- Job: cover the electronics of a 40 g quadcopter, hold its sonar board in the nose and clamp the flight board's soft mounts.
- Datum: middle of the four rotors, at ground level; x across, y rearward, z up.
- Below: four hollow posts, 3.1 mm across, tops at z 14.2, standing 18.03 mm to the front, rear, left and right. Thread-forming 1.4 mm screws come up through them, heads at z 11.2. Grommets, 5.4 mm across, must be pressed down to z 15.6.
- Air intakes: lips 49 mm across at x and y ±27.5, tops at z 18. Keep above them, and overhang them by 6 mm at most.
- Nose: a separate grille meets this part at the upright plane y -19. Its face is centred at y -24.7, z 32.5 and tilts up 15 degrees. The sonar board, 16 x 16 x 0.8 mm, has its rear face 9.5 mm behind that face. Four microphones stand on the board's rear, two of them near its lower edge. Two 1.4 mm screws hold the grille from inside, 3.2 mm either side of the middle and 10.1 mm below the face's centre. The grille's tabs keep the board on its seat, and a snap hook at its crown catches behind that seat, 11.5 mm behind the face.
- Inside: an aerial reaches z 27 at y 5.5.
- Damp evening air; light knocks.
- 10,000 a year.

The shell must be light, stiff and good-looking, and must leave the intakes open. Injection-moulded PC-ABS does this, with walls of about 1 mm over the electronics, up to about 2.5 mm at the roots of the solid wings and up to about 3 mm round the nose, at the chin and the lower cheeks. These thick places cool last and may show sink marks.

The lower edge curves in along the four lips and runs out between them into two wings, 46 mm across, which reach the side posts. The roof falls from the nose to the tail.

Four bosses hang from the shell. Each presses on its grommet at z 15.6, and a spigot reaches on to the post at z 14.2, so the post limits the squeeze. The roof is high over the rear post, so that boss is tall and takes a 14 mm screw instead of 7 mm. A 1.8 mm bore leads up to its pilot and gives the mould's pin a stout shank.

A tunnel from the nose ends in a 0.7 mm ledge that seats the sonar board and catches the grille's hook. One slide from the front forms the tunnel and the oval grille-screw holes; one from each side frees the overhanging cheeks.

The model, in build123d:

```python
"""Canopy."""

import functools
import math
from build123d import *

UP = (Align.CENTER, Align.CENTER, Align.MIN)
DOWN = (Align.CENTER, Align.CENTER, Align.MAX)
DRAFT = 1
POST_R = 25.5 / math.sqrt(2)
POSTS = [(POST_R, 0), (0, POST_R), (-POST_R, 0), (0, -POST_R)]
SCREW_Z = 11.2
POST_D = 3.1
POST_TOP = 14.2
NOSE_AT, NOSE_TILT = (0, -24.7, 32.5), 15
NOSE = Location(NOSE_AT, (90 - NOSE_TILT, 0, 0))
SHIELD = [(2.9, -10), (6.6, -6.4), (9.7, 0.6), (9.9, 6.2), (5, 9.4)]  # corners that the rim's curve rounds
CHIN_WAY = [(-0.01, -1), (-0.02, -0.1), (0, 0), (0, 0), (0, 0)]
JAW_WAY = [(0, -1), (0, -1), (0, -1), (0, 0), (0, 0)]
SEAM_Y, HEM_Z = -19, 18.1
CHIN_SCREWS = [(3.2, -10.1), (-3.2, -10.1)]
CHIN_HOLE = 1.6
TUNNEL_IN, TUNNEL_LEDGE, TUNNEL_END, ROOM_DEPTH = 1.5, 0.7, 14, 11.5
MIC_ROOM, MIC_ROOM_Y, MIC_ROOM_REACH = (6.6, 2), -7.5, 2.5  # a slot through the ledge clears the two lower microphones
SKIN = [
    (SEAM_Y, 4.7, 5.5, 20.4, 7.2, 24.9, 9.7, 31, 10.1, 37.6, 5.1, 40.7, 40.7),
    (-14, 7, 7.1, 20.2, 8, 24.3, 9.6, 30, 9.8, 36, 4.9, 39, 39.2),
    (-10, 10.3, 10, 19.7, 8.7, 22.8, 9.3, 28.8, 9.3, 34.4, 4.6, 37.4, 37.9),
    (-7, 14, 13.6, 19.3, 9, 21.4, 9, 27.9, 8.8, 33, 4.2, 35.9, 37),
    (-5, 17.7, 17.3, 19.2, 9.2, 20.9, 8.8, 27.3, 8.5, 32.1, 3.9, 35.1, 36.5),
    (-3.6, 20.6, 20.3, 19.2, 9.3, 20.8, 8.7, 26.9, 8.3, 31.5, 3.8, 34.6, 36.1),
    (-2.2, 22.4, 22.2, 19.3, 9.3, 20.8, 8.6, 26.5, 8.1, 31, 3.7, 34.1, 35.7),
    (0, 23.2, 23, 19.3, 9.3, 20.8, 8.4, 26, 7.9, 30.2, 3.6, 33.4, 35.1),
    (2.2, 22.3, 22.1, 19.1, 9.1, 20.6, 8.2, 25.5, 7.7, 29.5, 3.5, 32.7, 34.4),
    (3.6, 20.4, 20.1, 19, 8.9, 20.4, 8.1, 25.2, 7.6, 29.1, 3.5, 32.3, 34),
    (5, 17.5, 17.1, 19, 8.7, 20.4, 8, 24.9, 7.5, 28.7, 3.4, 31.9, 33.6),
    (7, 13.9, 13.5, 19, 8.4, 20.5, 7.8, 24.6, 7.3, 28.1, 3.4, 31.3, 33),
    (10, 10.2, 9.9, 19.3, 7.8, 21, 7.4, 24.2, 6.9, 27.3, 3.2, 30.3, 32),
    (14, 7.3, 7.2, 19.6, 6.9, 21.4, 6.7, 23.8, 6.3, 26.2, 3, 29, 30.4),
    (19, 5.6, 5.5, 19.6, 5.4, 21.2, 5.3, 23, 4.9, 24.9, 2.4, 27.1, 28),
    (24, 4.3, 4.2, 19.4, 4.1, 20.6, 4, 21.9, 3.6, 23.3, 1.7, 24.7, 25.1),
    (28.2, 3.3, 3.2, 19.2, 3.1, 20.2, 3, 21.3, 2.6, 22.5, 1.2, 23.7, 23.9),
]
BACK = [(-9, 38.9, 15), (-3.5, 36.1, 15), (2, 33.5, 14), (8, 30.9, 12), (15, 28, 9.5), (21, 25.8, 8.5), (25, 24.8, 8.5), (30, 25.5, 8.5)]
BACK_HALF = 7.5
ROOM = [
    (-17, 4.6, 4.55, 20, 4.5, 24, 4.4, 29, 4.3, 34.5, 2.2, 36.5, 36.7),
    (-13.5, 6.1, 6.05, 20, 5.95, 24, 5.85, 29, 5.75, 35.2, 2.9, 37.2, 37.5),
    (-10, 8.8, 8.5, 19, 7.7, 22, 7.6, 28.5, 7.5, 33.8, 3.9, 36.1, 36.7),
    (-6, 11.5, 11.2, 18.7, 8, 20.2, 7.7, 27, 7.4, 31.8, 3.5, 34.4, 35.6),
    (0, 12.5, 12.2, 18.6, 8.1, 19.8, 7.3, 25.6, 6.9, 29.6, 3.2, 32.4, 33.3),
    (6, 11, 10.7, 18.4, 7.4, 19.4, 6.8, 24.3, 6.4, 27.7, 3, 30.1, 30.6),
    (10, 8.7, 8.4, 18.7, 6.7, 20.5, 6.3, 23.8, 5.9, 26.6, 2.8, 28.5, 28.9),
    (14, 6.2, 6.1, 19.2, 5.8, 21.2, 5.6, 23.4, 5.3, 25.4, 2.6, 26.9, 27.2),
    (19, 4.5, 4.4, 19.2, 4.3, 21, 4.2, 22.5, 3.9, 24.1, 2, 25.1, 25.3),
    (27, 2.6, 2.5, 19.2, 2.4, 20.1, 2.3, 21.1, 1.9, 22, 0.9, 22.8, 22.9),
]
END_DRAFT = 3
ROOF_Z, ROOF_FALL = 26.1, 20  # the middle of the roof's wall over the rear boss
BOSS_D, BOSS_Z, BOSS_RIB, BOSS_PILOT, PILOT_SPARE, CANOPY_SCREW_L = 3.8, 15.6, 0.9, 1.1, 0.6, 7
BOSS_TOPS = [18.9, 27, 18.9, 21]  # where each boss ends, in the order of the posts
PILOT_L, TAIL_SCREW_L, TAIL_BORE = 4.6, 14, 1.8  # the tall rear boss is cored in two steps, and takes a longer screw
SCREW_LENGTHS = [CANOPY_SCREW_L, TAIL_SCREW_L, CANOPY_SCREW_L, CANOPY_SCREW_L]
SONAR_DEPTH = 8.7
SONAR_T = 0.8
GROMMET_D = 5.4


def slope(height, angle=DRAFT):
    return height * math.tan(math.radians(angle))


def rounded(corners, closed=False):
    """A spline that rounds each corner of a polygon, from the middle of one side to the middle of the next."""
    p = [Vector(c) for c in ([corners[-1], *corners, corners[0]] if closed else corners)]
    ends = [(a + b) / 2 for a, b in zip(p, p[1:])]
    if not closed:
        ends[0], ends[-1] = p[0], p[-1]
    points = [a * (1 - t) ** 2 + c * 2 * t * (1 - t) + b * t * t for a, c, b in zip(ends, p[1:], ends[1:]) for t in (0, 1 / 3, 2 / 3)]
    return Edge.make_spline(points + ends[-1:] * (not closed), periodic=closed, parameters=list(range(len(points) + 1)))


def even(rows, count):
    """Rows at even steps, on curves that pass through the given ones and never overshoot them."""
    steps = [math.dist(a, b) for a, b in zip(rows, rows[1:])]
    rates = [[(v - u) / h for u, v in zip(a, b)] for a, b, h in zip(rows, rows[1:], steps)]
    slopes = [rates[0], *([2 * p * q / (p + q) if p * q > 0 else 0 for p, q in zip(a, b)] for a, b in zip(rates, rates[1:])), rates[-1]]
    out = []
    for i in range(count):
        s, k = i * sum(steps) / (count - 1), 0
        while k < len(steps) - 1 and s > steps[k]:
            s, k = s - steps[k], k + 1
        t, h = s / steps[k], steps[k]
        out.append([(1 + 2 * t) * (1 - t) ** 2 * a + t * (1 - t) ** 2 * h * p + t * t * (3 - 2 * t) * b + t * t * (t - 1) * h * q
                    for a, b, p, q in zip(rows[k], rows[k + 1], slopes[k], slopes[k + 1])])
    return out


CHIN_HEADS = [NOSE * Pos(x, y, -ROOM_DEPTH) * Rot(X=180) for x, y in CHIN_SCREWS]


def shield(depth=0.0, grow=0.0, chin=0.0, way=CHIN_WAY):
    """The grille's outline at a depth behind its face, grown all round and drawn down at the chin."""
    half = [Vector(x + chin * dx, y + chin * dy) for (x, y), (dx, dy) in zip(SHIELD, way)]
    p = half + [Vector(-c.X, c.Y) for c in half[::-1]]
    out = [(b - a).normalized().cross(Vector(0, 0, 1)) for a, b in zip(p[-1:] + p, p)]
    corners = [c + (m + n) * grow / (1 + m.dot(n)) - Vector(0, 0, depth) for c, m, n in zip(p, out, out[1:] + out[:1])]
    return Face(Wire([rounded(corners, closed=True)]))


def rib(row, foot):
    """One cross-section of the canopy, standing on the height foot."""
    y, hem, *sizes, ridge = row
    half = [(hem, foot), *zip(sizes[::2], sizes[1::2]), (0, ridge)]
    sides = rounded([(x, y, z) for x, z in half]), rounded([(-x, y, z) for x, z in half[::-1]])
    return Face(Wire([*sides, Edge.make_line((-hem, y, foot), (hem, y, foot))]))


def arch(y, crest, radius):
    """What lies above one cross-section of the hollow back."""
    w, low = BACK_HALF, crest - radius + math.sqrt(radius ** 2 - BACK_HALF ** 2)
    return Face(Wire([Edge.make_three_point_arc((-w, y, low), (0, y, crest), (w, y, low)), *Wire.make_polygon([(w, y, low), (w, y, crest + 5), (-w, y, crest + 5), (-w, y, low)], close=False).edges()]))


@functools.cache
def canopy_skin():
    with BuildPart() as part:
        loft([rib(row, HEM_Z) for row in even(SKIN, 41)])
        loft([arch(*row) for row in even(BACK, 12)], mode=Mode.SUBTRACT)
        split(bisect_by=Plane((0, SKIN[-1][0] - 0.05, HEM_Z), z_dir=(0, 1, slope(1, END_DRAFT))), keep=Keep.BOTTOM)
    return part.part


@functools.cache
def canopy_room():
    with BuildPart() as part:
        loft([rib(row, HEM_Z - 0.5) for row in even(ROOM, 25)])
        split(bisect_by=Plane(NOSE).offset(-ROOM_DEPTH), keep=Keep.BOTTOM)
        split(bisect_by=Plane((0, ROOM[-1][0] - 0.05, HEM_Z), z_dir=(0, 1, slope(1, END_DRAFT))), keep=Keep.BOTTOM)
    return part.part


@functools.cache
def tunnel():
    """The way in from the nose, with a ledge that seats the sonar board. Its floor is level, for the mould's slide"""
    seat, ledge = SONAR_DEPTH + SONAR_T, TUNNEL_IN + TUNNEL_LEDGE
    with BuildPart() as part:
        loft([shield(0, slope(seat) - TUNNEL_IN, slope(seat, NOSE_TILT), JAW_WAY), shield(seat, -TUNNEL_IN)])
        loft([shield(seat - 0.5, -ledge), shield(TUNNEL_END, -ledge - slope(TUNNEL_END - seat, END_DRAFT), -slope(TUNNEL_END - seat + 0.5, NOSE_TILT), JAW_WAY)])
        for depth in (-MIC_ROOM_REACH, MIC_ROOM_REACH):
            with BuildSketch(Plane.XY.offset(-seat - depth)):
                with Locations((0, MIC_ROOM_Y + slope(depth, NOSE_TILT + DRAFT))):
                    Rectangle(MIC_ROOM[0] - 2 * slope(depth), MIC_ROOM[1], align=(Align.CENTER, Align.MIN))
        loft()
    return part.part.moved(NOSE)


def chin_holes():
    """Holes for the nose's screws. The mould's slide draws level and the screws rise, so they are oval"""
    with BuildPart() as part:
        for head in CHIN_HEADS:
            wall = head.position.Y - SEAM_Y
            with BuildSketch(Plane((head.position.X, SEAM_Y, head.position.Z + slope(wall, NOSE_TILT) / 2), (1, 0, 0), (0, 1, 0))):
                SlotCenterToCenter(slope(wall, NOSE_TILT), CHIN_HOLE + 2 * slope(wall, 0.6), rotation=90)
            extrude(amount=wall + 1, taper=0.6)
        split(bisect_by=Plane(NOSE).offset(-ROOM_DEPTH))
    return part.part


def bosses():
    """Four screw bosses. Each has a spigot that meets a post inside its grommet, and a rib that spans the grommet's flange."""
    with BuildPart() as part:
        for k, ((x, y), top) in enumerate(zip(POSTS, BOSS_TOPS)):
            with Locations((x, y, BOSS_Z)):
                Cone(BOSS_D / 2, BOSS_D / 2 + slope(top - BOSS_Z), top - BOSS_Z, align=UP)
                Cone(POST_D / 2, POST_D / 2 + slope(BOSS_Z - POST_TOP), BOSS_Z - POST_TOP, align=DOWN)
            with BuildSketch(Plane.XY.offset(BOSS_Z)):
                with Locations((x, y)):
                    Rectangle(BOSS_RIB, GROMMET_D - 0.2, rotation=90 * k)
            extrude(amount=top - BOSS_Z, taper=-0.6)
        split(bisect_by=Plane((0, POST_R, ROOF_Z), z_dir=(0, slope(1, ROOF_FALL), 1)), keep=Keep.BOTTOM)
    return part.part


def pilots():
    """A short pilot for each screw's end. In the rear boss a wider bore leads up to it, so that the mould's pin has a stout shank"""
    with BuildPart() as part:
        for (x, y), length in zip(POSTS, SCREW_LENGTHS):
            with Locations((x, y, SCREW_Z + length + PILOT_SPARE)):
                Cone(BOSS_PILOT / 2 + slope(PILOT_L / 2, 0.6), BOSS_PILOT / 2 - slope(PILOT_L / 2, 0.6), PILOT_L, align=DOWN)
        shank = TAIL_SCREW_L - CANOPY_SCREW_L
        with BuildSketch(Plane.XZ.offset(-POST_R)):
            with Locations((0, POST_TOP)):
                Polygon((0, 0), (TAIL_BORE / 2, 0), (TAIL_BORE / 2 - slope(shank, 0.6), shank - 0.3), (BOSS_PILOT / 2 - 0.1, shank + 0.1), (0, shank + 0.1), align=None)
        revolve(axis=Axis((0, POST_R, 0), (0, 0, 1)))
    return part.part


@functools.cache
def make_canopy():
    skin, room, way_in, posts, holes = canopy_skin(), canopy_room(), tunnel(), bosses(), [pilots(), chin_holes()]
    with BuildPart() as part:
        add(skin)
        add(room, mode=Mode.SUBTRACT)
        add(way_in, mode=Mode.SUBTRACT)
        add(posts)
        add(holes, mode=Mode.SUBTRACT)
    return part.part


result = make_canopy()
```
